- Needed: 100,000 a year, for a squeezed hand stapler. The piece sits in the finger handle and lifts a roller as the handle shuts.
- Datum: a point on the inner face of the handle's web; x forward along the web, z up from it. The web is flat for 17.8 mm across and ends at x 9.4.
- Roller: 9 mm diameter, 16 mm long, lying across. Its centre moves from x −2.0, z 14.1 (open) to x 8.7, z 8.0 (shut).
- The piece reaches the roller through a window 14 mm wide in the arm's floor.
- Load: 390 N in normal use and 930 N in a hard squeeze, square to the contact face.
- Greased rolling contact, indoors.

The roller's centre drops 6.0 mm while it moves 10.7 mm forward, so a straight face at 29° follows it. I fold a small channel from 1.5 mm DC01 and let the edges of its two walls be the ramps. They fall from 12.5 mm to 3.1 mm above the web.

At 13.2 mm wide, the channel passes the window with 0.4 mm on each side. At 16.5 mm long, it keeps the contact on the straight part of the ramps at both ends of travel and stays behind the web's front edge.

Two edges of 1.5 mm carry 930 N against a 4.5 mm radius. That is about 1,600 MPa of contact pressure, far too much for soft sheet. The shoe is therefore case-hardened to 58 HRC after the progressive die, then tumbled and blackened. The ramp ends are rounded.

Two 3 mm rivets, 7.5 mm apart, hold its floor to the web.

The part in CadQuery (millimetres):

```python
"""Shoe. Its two straight ramps tilt forward as the handle shuts, so the leverage is greatest at the clinch."""

from math import hypot, radians, tan
import cadquery as cq

PLAY = 0.2
RIVET_D = 3
FRONT_X = 124.5
FRONT_Z = 8.5
ROLLER_X = 73
ROLLER_Z = -15.5
ROLLER_D = 9
HANDLE_T = 1.6
WEB_X = -100
WEB_Z = -31.5
WEB_SLOPE = 5
SHOE_T, SHOE_R, SHOE_W, SHOE_X, SHOE_L, SHOE_PITCH = 1.5, 0.8, 13.2, -61.5, 16.5, 7.5
JAW_ANGLE, DRIVE_ANGLE, COVER_ANGLE, HANDLE_ANGLE, SQUEEZE = 4, 3.2, 4.8, 15.5, 15.5


def slope(angle):
    return tan(radians(angle))


def place(x=0, z=0, angle=0):
    """A frame at x, z, turned about y."""
    return cq.Location((x, 0, z), (0, angle, 0))


def point(frame, x, z):
    return (frame * place(x, z)).toTuple()[0]


def handle_web(x):
    return WEB_Z - abs(x - WEB_X) * slope(WEB_SLOPE)


COVER = place(angle=-COVER_ANGLE)
ARM = place(angle=JAW_ANGLE)
HANDLE = COVER * place(FRONT_X, FRONT_Z, -HANDLE_ANGLE)
SHOE_SEAT = place(SHOE_X, handle_web(SHOE_X), WEB_SLOPE) * place(z=HANDLE_T)

rest, shut = (
    point((HANDLE * place(angle=squeeze) * SHOE_SEAT) ** -1 * ARM * place(angle=-jaw), ROLLER_X, ROLLER_Z)
    for squeeze, jaw in ((0, 0), (SQUEEZE, JAW_ANGLE + DRIVE_ANGLE))
)
fall = (rest[2] - shut[2]) / (shut[0] - rest[0])
x, z = SHOE_L / 2, rest[2] + fall * rest[0] - ROLLER_D / 2 * hypot(1, fall)

# The side outline, with its upper corners and the bends of the channel rounded
body = (
    cq.Workplane("XZ")
    .polyline([(-x, 0), (x, 0), (x, z - fall * x), (-x, z + fall * x)])
    .close()
    .extrude(SHOE_W / 2, both=True)
)
body = body.edges("|X").fillet(SHOE_T + SHOE_R)
body = body.edges("|Y").edges(">X").edges(">Z").fillet(0.8)
body = body.edges("|Y").edges("<X").edges(">Z").fillet(1.5)

# The inside of the channel
inside = (
    cq.Workplane("XY", origin=(0, 0, SHOE_T))
    .box(SHOE_L, SHOE_W - 2 * SHOE_T, z + fall * x, centered=(True, True, False))
    .edges("|X and <Z")
    .fillet(SHOE_R)
)

# Rivet holes
rivets = (
    cq.Workplane("XY", origin=(0, 0, -SHOE_T))
    .rarray(SHOE_PITCH, 1, 2, 1)
    .circle((RIVET_D + PLAY) / 2)
    .extrude(3 * SHOE_T)
)

result = body.cut(inside).cut(rivets)
```
